- Holds two latch keepers beside the doors of a desiccator cabinet, and so fixes how far the door gaskets are squeezed.
- Datum: the front frame's sealing face, the right wall's outer face, the shell's bottom edge.
- The frame is 6 mm PVC and stands out 2 mm past the PVC wall. Both are 457 mm high.
- Keepers, 15 x 50 mm, need a seat 11.6 mm in front of the sealing face, centred 10 mm out from the wall.
- Their M4 screws reach 11.8 mm into the seat, at heights 95.5, 132.5, 324.5 and 361.5.
- In front of the sealing face, the closing door edge reaches 0.8 mm out from the wall.
- A gas inlet, 13.7 mm across, sits in the wall 41 mm behind the sealing face, at height 65.
- Each keeper is pulled forward by up to 96 N. A 100 N hand on the lever can press it down with about 250 N.
- Indoors, wiped with alcohol. Yearly need: 1,000.

The distance from the frame to the keeper's seat decides the gasket's squeeze, so I take it from one cut. A rebate 2 mm wide and 17.6 mm deep runs the full height. Its shoulder seats on the back of the 6 mm frame, which leaves the front face 11.6 mm ahead of the sealing face. The frame's thickness counts in that: a sheet of 6.2 mm would leave only 11.4 mm. So the rebate must be cut 11.6 mm deeper than the frame measures. The latches pull forward, so they press that shoulder against the frame and the cement does not carry the pull alone.

The post is PVC bar, 18 x 30 x 457 mm, sawn, rebated and polished, with 1.5 mm rounded edges. PVC cements to both wall and frame.

- **Width:** after the rebate the front is 16 mm wide, and clears the door edge by 1.2 mm. The rounded edge leaves 14.5 mm of it flat, so the outer 1 mm of a 15 mm keeper stands over the rounding; the screws still clamp it on the flat.
- **Depth:** the M4 holes are drilled 18 mm and tapped 15 mm deep, with 12 mm of solid behind them. The back ends 18.4 mm behind the sealing face, well short of the gas inlet.

With 250 N down on two screws, the bearing stress is 125 / (4 x 11.8) = 2.6 MPa.

The model, in CadQuery:

```python
"""Catch post.

x = 0, y = 0 is the middle of the bar: 9 out from the wall and 3.4 behind the sealing face. The front is at -y.
z = 0 is the shell's bottom edge; DOOR_Z and KEEPER_HOLES are heights above the bench, 3 more.
"""

import cadquery as cq

SIZE = 457
T = 6
HALF = SIZE / 2
FOOT_H = 3
BOTTOM = FOOT_H
MID = FOOT_H + HALF
CATCH_POST_W = 18
CATCH_POST_D = 30
POST_R = 1.5
CATCH_LIP = 2
DOOR_Z = (MID + 114.5, MID - 114.5)
GAP = 5.6
DOOR_FACE = -GAP - T
KEEPER_SCREW = 18.5
REBATE_Y = T - DOOR_FACE - CATCH_POST_D / 2  # the catch post's shoulder, from its middle: it sets the gasket's squeeze
KEEPER_HOLES = [z + dz for z in DOOR_Z for dz in (KEEPER_SCREW, -KEEPER_SCREW)]
KEEPER_TAP = 15

rebate = (
    cq.Workplane("XY", origin=(-CATCH_POST_W, -CATCH_POST_D, 0))
    .box(CATCH_LIP + CATCH_POST_W / 2, REBATE_Y + CATCH_POST_D, SIZE, centered=False)
)
keeper_points = [(CATCH_LIP / 2, z - BOTTOM) for z in KEEPER_HOLES]

result = (
    cq.Workplane("XY")
    .box(CATCH_POST_W, CATCH_POST_D, SIZE, centered=(True, True, False))
    .edges("|Z")
    .fillet(POST_R)
    .cut(rebate)
    .copyWorkplane(cq.Workplane("XZ", origin=(0, -CATCH_POST_D / 2, 0)))
    .pushPoints(keeper_points)
    .hole(4, KEEPER_TAP)
    .pushPoints(keeper_points)
    .hole(3.3, KEEPER_TAP + 3)
)
```
